The gear case in each foot of a toy robot carries the drive and the ankle. The same drive goes in both feet, unmirrored: 200,000 a year.

Datum: wheel axle (2.5 mm, wheels from 17.5 mm either side) at the foot's mid-plane. Ahead/above, in mm:
- second gear pin 10.5/4.7, first 22/5.1, both 2 mm
- motor shaft 33.5/5.1; can 20 mm, 15 across upright flats, 25 long, face 1 mm to the gear side; behind the can a 10 mm end cap, and terminals 6.2 mm above and below the shaft, stand out up to 2.5 mm
- ankle 27/29.1: a boss, 5.3 mm across at the mid-plane, turns in us
- link pin 11/29.1, 4 mm, fixed in us
- foot's 3.1 mm peg 56/−1.9; screw tube, 8.4 mm, −8.5/18.1
- lid screws (2.6 mm) 48.2/5.6 and −12.2/6.9

The first gear, 18.6 mm across, runs 3.5 to 6 mm from the mid-plane, past the second pin. Shin and link leave 7.2 mm across the ankle. A child's lift puts 72 N on ankle and link pin, in opposite directions.

All the centres that matter should lie in one piece, so I mould a 2 mm ABS plate on the mid-plane and build on both sides of it.

The motor sits in a pocket on one side. A pocket needs draft and would let the motor lean, so four crush ribs grip its flats and set the pinion's centre. A 6 mm tube on the same side carries the axle close to its wheel.

On the gear side, short posts hold the two pins by press fit. The second post is only 4.1 mm across at its root, because the first gear's tips pass it with 0.23 mm to spare.

Above, the plate rises as a lug. Round pads make it 6.8 mm thick at ankle and link pin, and upright ribs below them carry the 72 N pair into the plate. The ankle bore is 5.43 mm, free on its boss; the link pin is pressed in.

Ears with clear holes take the foot's peg and screw tube. Round both pins the lug is symmetrical about the mid-plane, so the case fits either foot.

The model, in build123d:

```python
"""Foot gear case. Carries the motor and the axle, and the lug that the shin and the foot link turn on.
x = 0 is the mid-plane, with the gears on +x; ahead is -y. The origin is on the floor below the ankle: the wheel axle lies at y 27, z 12.9."""

import math
from build123d import *

DRAFT = math.tan(math.radians(1.5))
CORE_DRAFT = math.tan(math.radians(0.7))
PIN_DRAFT = math.tan(math.radians(0.6))
PILOT_D = 2.05
BOSS_D = 5.2
PEG_GRIP = 2.9
CUT = Mode.SUBTRACT


class Side:
    """One side of a parting plane: a and s lie in the plane, h is the height along the pull."""

    def __init__(self, origin, a, s, h):
        self.origin, self.a, self.s, self.h = (Vector(v) for v in (origin, a, s, h))

    def __call__(self, a, s, h=0):
        return self.origin + self.a * a + self.s * s + self.h * h

    def turned(self):
        """The same side with a and s changed over, for bodies that run across it."""
        return Side(self.origin, self.s, self.a, self.h)


def facing_x(x, way):
    return Side((x, 0, 0), (0, 1, 0), (0, 0, 1), (way, 0, 0))


def rect(a0, a1, s0, s1, r=0):
    return [(a0, s0, r), (a1, s0, r), (a1, s1, r), (a0, s1, r)]


def polar(r, degrees, centre=(0, 0)):
    return (centre[0] + r * math.cos(math.radians(degrees)), centre[1] + r * math.sin(math.radians(degrees)))


def contour(side, outline, h, inset=0.0):
    """The closed wire through corners (a, s) or (a, s, radius) at the height h, drawn in by inset."""
    points = [complex(*p[:2]) for p in outline]
    sense = math.copysign(1, sum((p.conjugate() * q).imag for p, q in zip(points, points[1:] + points[:1])))
    at, corners = lambda p: side(p.real, p.imag, h), []
    for k, p in enumerate(points):
        u, v = ((b - a) / abs(b - a) for a, b in ((points[k - 1], p), (p, points[(k + 1) % len(points)])))
        turn = math.atan2((v / u).imag, (v / u).real)
        tip = p + (u + v) / abs(u + v) * 1j * sense * inset / math.cos(turn / 2)
        r = outline[k][2] if len(outline[k]) > 2 else 0
        r = r and max(r - inset * math.copysign(1, turn * sense), 0.2)
        back = r * abs(math.tan(turn / 2))
        corners.append((tip, u, v, back, math.tan(abs(turn) / 4)))
    room = [0.96 * abs(q[0] - p[0]) / (p[3] + q[3] + 1e-9) for p, q in zip(corners, corners[1:] + corners[:1])]
    backs = [c[3] * min(1, room[k], room[k - 1]) for k, c in enumerate(corners)]
    corners = [(tip - u * b, tip + (v - u) / abs(v - u) * b * sag if b else None, tip + v * b) for (tip, u, v, _, sag), b in zip(corners, backs)]
    edges = []
    for (p, mid, q), (following, _, _) in zip(corners, corners[1:] + corners[:1]):
        if mid is not None:
            edges.append(Edge.make_three_point_arc(at(p), at(mid), at(q)))
        edges.append(Edge.make_line(at(q), at(following)))
    return Wire(edges)


def pad(side, outline, *levels):
    """An outline lofted straight through levels (h, inset)."""
    return Solid.make_loft([contour(side, outline, h, inset) for h, inset in levels], ruled=True)


def prism(side, outline, h0, h1, taper=DRAFT, inset=0.0):
    """An outline, true to size at h0, extruded with draft to h1."""
    return pad(side, outline, (h0, inset), (h1, inset + abs(h1 - h0) * taper))


def spun(origin, axis, profile, seam=None):
    """A profile of (radius, distance along the axis) revolved; an open one is closed on the axis."""
    plane = Plane(origin, z_dir=axis) if seam is None else Plane(origin, x_dir=seam, z_dir=axis)
    points = profile[:-1] if profile[0] == profile[-1] else [(0, profile[0][1])] * bool(profile[0][0]) + list(profile) + [(0,
            profile[-1][1])] * bool(profile[-1][0])
    return Solid.revolve(Face(Wire.make_polygon([plane.from_local_coords((r, 0, z)) for r, z in points])), 360, Axis(origin, axis))


def rod(side, at, *profile):
    """A round feature along the pull, from (radius, height) pairs."""
    return spun(side(*at[:2]), side.h, profile, side.a * 0.8 + side.s * 0.6)


def cone(side, at, d, h0, h1, taper=CORE_DRAFT):
    """A drafted pin or hole: d across at h0, narrowing toward h1 (widening if the taper is negative)."""
    return rod(side, at, (d / 2, h0), (d / 2 - abs(h1 - h0) * taper, h1))


ANKLE_Z = 42
LINK_Y = 16
HIP_PIN_D = 4
ANKLE = (0, ANKLE_Z)
LUG_H = 3.4
WHEEL_AT = (27, 12.9)
WHEEL_X = 17.5
HEEL_SCREW = [(35.5, 31, -13)]
EARS, EAR_PEG_D = [(-29, 11), (-36, 19.5)], 3.2  # pegs through the gear case's and the instep's ears
MODULE = 0.5
PINION_Z = 10
GEAR_Z = 36
CENTRES = MODULE * (PINION_Z + GEAR_Z) / 2
GEAR_PIN_D = 2
GEAR_PIN_SEAT = GEAR_PIN_D - 0.025
MOTOR_D = 20
MOTOR_FLAT = 15
MOTOR_L = 25
CASE_WALL = 1.3
TRAIN_WAYS = (156, 178, 180)
SECOND_AT = polar(CENTRES, TRAIN_WAYS[0], WHEEL_AT)
FIRST_AT = polar(CENTRES, TRAIN_WAYS[1], SECOND_AT)
FOOT_MOTOR_AT = polar(CENTRES, TRAIN_WAYS[2], FIRST_AT)
FIRST_X = 3.5
SECOND_X = 7
PLATE_SIDE = facing_x(0, -1)
LID_OUTLINE = [(-25.5, 6.7, 9), (14.5, 6.4, 2), (20, 1.7, 5), (34, 1.7, 5), (43.8, 15, 4), (43.8, 24.5, 4), (29, 25.6, 4), (21, 29.3, 8), (-25.5, 29.8, 6)]
LID_SCREWS = [(-21.2, 18.5, 1), (39.2, 19.8, 1)]
WHEEL_AXLE_D = 2.5


def motor_pocket(wall):
    y, z = FOOT_MOTOR_AT
    outline = rect(y - MOTOR_FLAT / 2, y + MOTOR_FLAT / 2, z - MOTOR_D / 2, z + MOTOR_D / 2, 4)
    return prism(PLATE_SIDE, outline, MOTOR_L - 1 + CASE_WALL - wall, -0.9 - 1.1 * (wall > 0), -PIN_DRAFT, wall - CASE_WALL - 0.05)


def motor_ribs():
    """Crush ribs in the pocket: they hold the can's flats, and so the pinion's centres, where the pocket's draft has opened."""
    y, z = FOOT_MOTOR_AT
    ridge = lambda way, at, w, h: Wire.make_polygon([PLATE_SIDE(y + way * (MOTOR_FLAT / 2 + a), z + at + s, h) for a, s in ((-0.02, -w), (-0.02, w),
                                                                                                                      (0.7, w + 0.7), (0.7, -w - 0.7))])
    return [Solid.make_loft([ridge(way, at, 0.15, 0.2), ridge(way, at, 0.5, MOTOR_L - 0.5)], ruled=True) for way in (1, -1) for at in (-4, 4)]


def foot_case_holes():
    side, (y, z) = PLATE_SIDE, FOOT_MOTOR_AT
    axle = rod(side, WHEEL_AT, (WHEEL_AXLE_D / 2 + 0.28, -2), (WHEEL_AXLE_D / 2 + 0.07, WHEEL_X))
    ankle = rod(side, ANKLE, (BOSS_D / 2 + 0.16, -4), (BOSS_D / 2 + 0.115, 0), (BOSS_D / 2 + 0.16, 4))
    pin = rod(side, (LINK_Y, ANKLE_Z), (HIP_PIN_D / 2 + 0.02, -4), (HIP_PIN_D / 2 - 0.022, 0), (HIP_PIN_D / 2 + 0.02, 4))
    bores = [(EARS[0], EAR_PEG_D + 0.3), (HEEL_SCREW[0], 8.6)]
    pilots = [rod(side, j, (PILOT_D / 2, -3), (PILOT_D / 2 - 0.04, 0), (PILOT_D / 2 + 0.06, 8)) for j in LID_SCREWS]
    return [axle, ankle, pin, *pilots, *(cone(side, at, d, -5, 20, 0) for at, d in bores), prism(side, rect(y - 5.2, y + 5.2, z - 7.5, z + 7.5, 3), 22, 27, 0)]


side, link = PLATE_SIDE, (LINK_Y, ANKLE_Z)
lug = [(-9, 27), (19, 27), (LINK_Y + 4.2, ANKLE_Z + 4.4, 3), (-4.6, ANKLE_Z + 5, 4)]
ears = [rect(EARS[0][0] - 3.4, -20, EARS[0][1] - 3.4, EARS[0][1] + 3.4, 2), rect(HEEL_SCREW[0][0] - 5.8, HEEL_SCREW[0][0] + 5.8, 18,
        HEEL_SCREW[0][1] + 5.8, 5.5)]
with BuildPart() as case:
    add([prism(side, o, -1, 1, 0) for o in (LID_OUTLINE, lug, *ears)])
    add([motor_pocket(0), cone(side, WHEEL_AT, 6, 0, WHEEL_X - 0.3), rod(side, ANKLE, (4.35, -LUG_H), (4.42, 0), (4.35, LUG_H))])
    add(rod(side, link, (3.63, -LUG_H), (3.7, 0), (3.63, LUG_H)))
    add([pad(side, rect(y - 1.3, y + 1.3, 30.1, ANKLE_Z), (0.2 - LUG_H, 0.06), (0, 0), (LUG_H - 0.2, 0.06)) for y in (0, LINK_Y)])
    add([prism(side, rect(y - 1.2, y + 1.2, z, ANKLE_Z - 5.5), 0, 6, CORE_DRAFT) for y, z in ((0, 28.6), (LINK_Y, 22))])
    add([rod(side, at, (r - 0.1, 0.2 - x), (r, 0), (r, 1.5)) for at, x, r in ((FIRST_AT, FIRST_X, 2.2), (SECOND_AT, SECOND_X, 2.05))])
    add([rod(side, j, (BOSS_D / 2, -2), (BOSS_D / 2 + 0.1, 0), (BOSS_D / 2, 7)) for j in LID_SCREWS])
    add(motor_pocket(CASE_WALL), mode=CUT)
    add(motor_ribs())
    add(foot_case_holes(), mode=CUT)
    add([rod(side, at, (GEAR_PIN_D / 2 + 0.1, -8), (GEAR_PIN_D / 2 + 0.04, 0.1 - PEG_GRIP), (GEAR_PIN_SEAT / 2, 0.3 - PEG_GRIP), (GEAR_PIN_SEAT / 2, 0.3))
         for at in (FIRST_AT, SECOND_AT)], mode=CUT)

result = case.part
```
